- What it does: takes the drive from a gearmotor's pinion in an arm joint and slows it 3:1.
- Datum: the outer face of the motor plate; distances run outward from it.
- Pinion: steel, 20 teeth, module 0.5, 20° pressure angle, no profile shift. Its axis is 20 mm away and its teeth run from 1.2 to 5.6 mm.
- Shaft: hardened steel. Its 4 mm part ends 1.5 mm out; from there a 3.5 mm stub runs to 5.3 mm. The wheel must not turn on it.
- An encoder bracket overlaps the wheel's rim, 6 mm out.
- Motor torque is 0.22 N·m at the peak, at up to 165 rpm, in both directions. At the shoulder a power-off brake on the motor holds the pinion at rest with up to 0.29 N·m, if someone leans on the arm.
- Grease-lubricated, indoors.
- Make 40 a year.

A 3:1 step from 20 teeth gives 60 teeth of module 0.5, which also fits the 20 mm centre distance: 0.5 × 80 / 2. The wheel is 31 mm over its tips.

The tooth force is greatest when the brake holds: 0.29 N·m / 5 mm = 58 N. On a 3.8 mm face that bends the teeth with 58 / (3.8 × 0.5 × 0.42) = 73 MPa. Brass C360 carries this without hardening, cuts easily and runs well against the steel pinion.

The face runs from 1.5 to 5.3 mm, inside the pinion's width at both ends, and stays 0.7 mm clear of the encoder bracket. The wheel is a plain disc, because there is no length for a hub.

The 3.5 mm bore is pressed onto a knurl on the hardened stub, which bites into the softer brass and carries the torque without a key. The blank is turned and reamed, then hobbed on that bore, so teeth and bore run true.

CAD program (CadQuery, mm):

```python
"""First wheel. Its axis is Z; the motor plate's outer face lies at z = -17, and outward is toward -Z."""

import math
import cadquery as cq


def tip_d(gear):
    module, teeth, shift = gear
    return module * (teeth + 2 + 2 * shift)


FINE_EDGE = 0.2  # lead-ins
PRESSURE_ANGLE, BACKLASH = 20, 0.04
FIRST_WHEEL = (0.5, 60, 0)  # module, teeth, shift
FIRST_WHEEL_X = (-22.3, -18.5)
FIRST_WHEEL_BORE = 3.5


def gear_outline(gear, z):
    """Involute teeth, a little higher than the blank; one tooth stands on +X."""
    m, teeth, shift = gear
    pitch_r = m * teeth / 2
    alpha = math.radians(PRESSURE_ANGLE)
    base_r, root_r, out_r = pitch_r * math.cos(alpha), pitch_r - m * (1.25 - shift), pitch_r + m * (1.05 + shift)
    half_tooth = (math.pi / 2 + 2 * shift * math.tan(alpha)) / teeth - BACKLASH / 2 / pitch_r + math.tan(alpha) - alpha
    radii = [root_r + (out_r - root_r) * (k / 4) ** 2 for k in range(5)]

    def flank(tooth, side, r):
        roll = math.acos(min(base_r / r, 1))
        angle = 2 * math.pi * tooth / teeth + side * (half_tooth - math.tan(roll) + roll)
        return r * math.cos(angle), r * math.sin(angle)

    outline = cq.Workplane("XY", origin=(0, 0, z)).moveTo(*flank(0, -1, root_r))
    for k in range(teeth):
        outline = (
            outline.spline([flank(k, -1, r) for r in radii[1:]], includeCurrent=True)
            .lineTo(*flank(k, 1, out_r))
            .spline([flank(k, 1, r) for r in radii[-2::-1]], includeCurrent=True)
        )
        if k < teeth - 1:
            outline = outline.lineTo(*flank(k + 1, -1, root_r))
    return outline.close()


def blank(gear, span, bore):
    return (
        cq.Workplane("XY", origin=(0, 0, span[0]))
        .circle(tip_d(gear) / 2)
        .circle(bore / 2)
        .extrude(span[1] - span[0])
        .edges("%CIRCLE")
        .chamfer(FINE_EDGE)
    )


teeth = gear_outline(FIRST_WHEEL, FIRST_WHEEL_X[0]).extrude(FIRST_WHEEL_X[1] - FIRST_WHEEL_X[0])
wheel = blank(FIRST_WHEEL, FIRST_WHEEL_X, FIRST_WHEEL_BORE).intersect(teeth)

result = wheel
```
